A chest freezer's tub is cooled by a tube wound round its outside and later buried in foam. This is the first of three lengths, and it serves the upper part of the tub. Datum: centre of the tub at its top edge; x right, y back, z up, in mm.

- Tub: 0.5 mm aluminium, 1,170 × 450 outside, outer corner radius 20.5.
- The rim reaches down to z -10 round it.
- Refrigerant arrives from a 6.35 mm spigot, 10 long, pointing up at (616, 5, -119.5).
- The next length is 9.5 outside and lies on the same walls. It has a bore of 8.1 and slips 10 over this one's end. It starts wherever this one stops.
- Both joints are brazed and cannot be reached later.
- About -28 °C in use; up to 10 bar at rest in a hot room.
- Bending stock is at most 6 m long. 100,000 a year, at low cost.

The spigot and the next length point to a tube of 8 mm with a 0.8 mm wall: its 6.4 mm bore takes the one, its outside fits the other. Stress is no issue, as 10 bar gives about 5 MPa. Zinc-coated steel therefore does the job of dearer copper. Brazing burns the zinc off at both joints, so they are leak-tested and painted with zinc before the foam hides them.

From the spigot the tube rises 90 mm to z -29.5, below the rim, and crosses to the right wall. It then winds round the tub and falls 18 mm a side, so turns lie 72 mm apart and the aluminium spreads the cold between them.

The corners are bent to a centreline radius of 24.5 mm, the tub's 20.5 plus half the tube, which keeps the tube within about 1 mm of the wall round each corner. At three diameters it also bends easily. The last corner stands off most, 0.75 mm from each wall, to bring the end in line with the thicker next length; aluminium tape over the tube bridges the gap.

The length is about 5.9 m, within the stock. It ends on the straight rear wall near x 123, so the brazed lap is clear of any bend.

The model, in FreeCAD:

```python
"""Evaporator top. The origin is on the floor under the tub's centre, 719.5 below the datum at its top edge."""

import FreeCAD as App
import Part
from FreeCAD import Vector
import math

X, Y = 665, 305  # half the length, half the depth
SHEET = 0.5
WALL = 80
TUB_R = 20
TUB_X, TUB_Y = X - WALL, Y - WALL
EVAPORATOR_D = 8
EVAPORATOR_WALL = 0.8
LINE_D = 6.35
CAPILLARY_D = 2
SOCKET = 10  # lap of a brazed joint
EVAPORATOR_CUTS = (9, 15)
EVAPORATOR_MIDDLE = (9.5, 0.7)
COLD_X, INLET_Y, COLD_Z = 612, 5, 600
CAPILLARY_X = COLD_X + (LINE_D + CAPILLARY_D) / 2


def rounded_path(corners, radius):
    """Wire through the corners, with an arc of the given radius at each bend."""
    edges = []
    start = corners[0]
    for before, corner, after in zip(corners, corners[1:], corners[2:]):
        u = (before - corner).normalize()
        v = (after - corner).normalize()
        half = u.getAngle(v) / 2
        setback = radius / math.tan(half)
        arc_start = corner + u * setback
        arc_end = corner + v * setback
        arc_middle = corner + (u + v).normalize() * (radius / math.sin(half) - radius)
        edges.append(Part.LineSegment(start, arc_start).toShape())
        edges.append(Part.Arc(arc_start, arc_middle, arc_end).toShape())
        start = arc_end
    edges.append(Part.LineSegment(start, corners[-1]).toShape())
    return Part.Wire(edges)


def tube(corners, radius, d, wall):
    path = rounded_path(corners, radius)
    outer, inner = [
        path.makePipeShell([Part.Wire(Part.makeCircle(r, corners[0], corners[1] - corners[0]))], True, False)
        for r in (d / 2, d / 2 - wall)
    ]
    return outer.cut(inner)


def spiral(a, b, top, pitch, turns, cuts, thin, thick):
    """Corners of a coil on walls at a and b, after an inlet of three corners; its thick middle length stands further off."""
    signs = [(1, -1), (-1, -1), (-1, 1), (1, 1)] * turns
    offs = [(thick if cuts[0] <= k + 3 <= cuts[1] + 1 else thin) / 2 for k in range(len(signs))]
    return [(i * (a + off), j * (b + off), top - k * pitch / 4) for k, ((i, j), off) in enumerate(zip(signs, offs))]


def evaporator_corners():
    coil = spiral(TUB_X, TUB_Y, 690, 72, 5, EVAPORATOR_CUTS, EVAPORATOR_D, EVAPORATOR_MIDDLE[0])
    x, top = coil[0][0], coil[0][2]
    inlet = [(CAPILLARY_X, INLET_Y, COLD_Z), (CAPILLARY_X, INLET_Y, top), (x, -140, top)]
    return [Vector(*corner) for corner in inlet + coil]


def top_length(corners, leg):
    """Corners of the run down to its first joint, with half the lap beyond it."""
    a, b = corners[leg:leg + 2]
    end = a + (b - a) * 0.6 + (b - a).normalize() * (SOCKET / 2)
    return corners[:leg + 1] + [end]


result = tube(
    top_length(evaporator_corners(), EVAPORATOR_CUTS[0]),
    TUB_R + SHEET + EVAPORATOR_D / 2,
    EVAPORATOR_D,
    EVAPORATOR_WALL,
)
Part.show(result)
```
